At the back of a robot's forearm tube is a service opening to a joint drive's wiring. Please design the lid for it.

Datum is the milled face round the opening, with the tube's axis as centre. The face is 76 mm across and the opening 54 mm. Four M3 threads, 7.5 mm deep, lie on a 65 mm circle at 45° to the main axes. Round the face the casting is cut away to 77 mm, so the lid has to stay inside that. A soft foam gasket, 1.5 mm thick, lies between and should be squeezed to 1 mm, however hard the screws are tightened.

The arm moves among people in any position, so the lid needs soft edges and no protruding screw heads. It carries no load. Sealing is IP54. We make 200 a year.

With 200 a year and no load, a mould would not pay. The lid is sintered in PA12 and painted.

It is a shallow cap, 76 mm across and 7.5 mm high, with a top 3 mm thick and its outer edge rounded to 3.75 mm. The inside is hollow except at the four screws, where bosses join the rim.

The screws grip 4 mm of nylon. Above that, 6.5 mm counterbores leave 3.5 mm of depth, so the 3 mm heads end below the surface.

The rim stops 1 mm short of the casting. Round each screw a 6 mm stop reaches down to the metal. The screw force goes through these stops, and the foam is squeezed from 1.5 to 1 mm for as long as the nylon holds.

It does not hold however hard the screws are tightened. A stop has 19 mm² of nylon and a head bears on 15 mm², good for a little under 50 N/mm². At 1.2 N m, usual for an M3 in metal, a screw pulls about 2 kN. That is over 100 N/mm² on both, so the stop is crushed and the foam squeezed too far. Before the lid is made, each screw hole must therefore be opened to 5 mm for a steel sleeve that stands on the casting, 4 mm long overall and 3.4 mm in bore. A collar at its top, 6 mm across and 0.5 mm thick, holds the nylon down. The counterbore goes 0.5 mm deeper for it, so the head sits no higher. The 2 kN then go through 10.6 mm² of steel, at about 190 N/mm², which sleeve and casting bear, and the nylon carries only the push of the foam.

The part in CadQuery (millimetres):

```python
"""Tube lid."""

import cadquery as cq

CLEAR = {2: 2.4, 2.5: 2.9, 3: 3.4, 4: 4.5, 5: 5.5, 6: 6.6, 8: 9}
COVER_WALL = 3
COVER_SCREW = 3
COVER_GRIP = 4
COVER_SINK = 6.5
BOSS_D = 10
GASKET_GAP = 1
STOP_D = 6
LID_D = 76
LID_PCD = 65
LID_H = 7.5

edge = LID_H / 2
reach = 30

# The lid's hollow, kept clear of the screw bosses; each is tied to the wall.
bosses = (
    cq.Workplane("XY")
    .polarArray(LID_PCD / 2 + reach / 2, 45, 360, 4)
    .slot2D(reach + BOSS_D + 1, BOSS_D + 1)
    .extrude(LID_H)
)
room = (
    cq.Workplane("XY")
    .circle(LID_D / 2 - COVER_WALL * 1.4)
    .extrude(LID_H - COVER_WALL)
    .faces(">Z")
    .edges()
    .fillet(edge - COVER_WALL)
    .cut(bosses)
)

stops = (
    cq.Workplane("XY")
    .polarArray(LID_PCD / 2, 45, 360, 4)
    .circle(STOP_D / 2)
    .extrude(GASKET_GAP)
)

# A cover: its outer body, less the room between the screw bosses and that of its gasket.
result = (
    cq.Workplane("XY", origin=(0, 0, GASKET_GAP))
    .circle(LID_D / 2)
    .extrude(LID_H - GASKET_GAP)
    .faces(">Z")
    .edges()
    .fillet(edge)
    .cut(room)
    .union(stops)
    .faces(">Z")
    .workplane(origin=(0, 0, LID_H))
    .polarArray(LID_PCD / 2, 45, 360, 4)
    .cboreHole(CLEAR[COVER_SCREW], COVER_SINK, LID_H - COVER_GRIP)
)
```
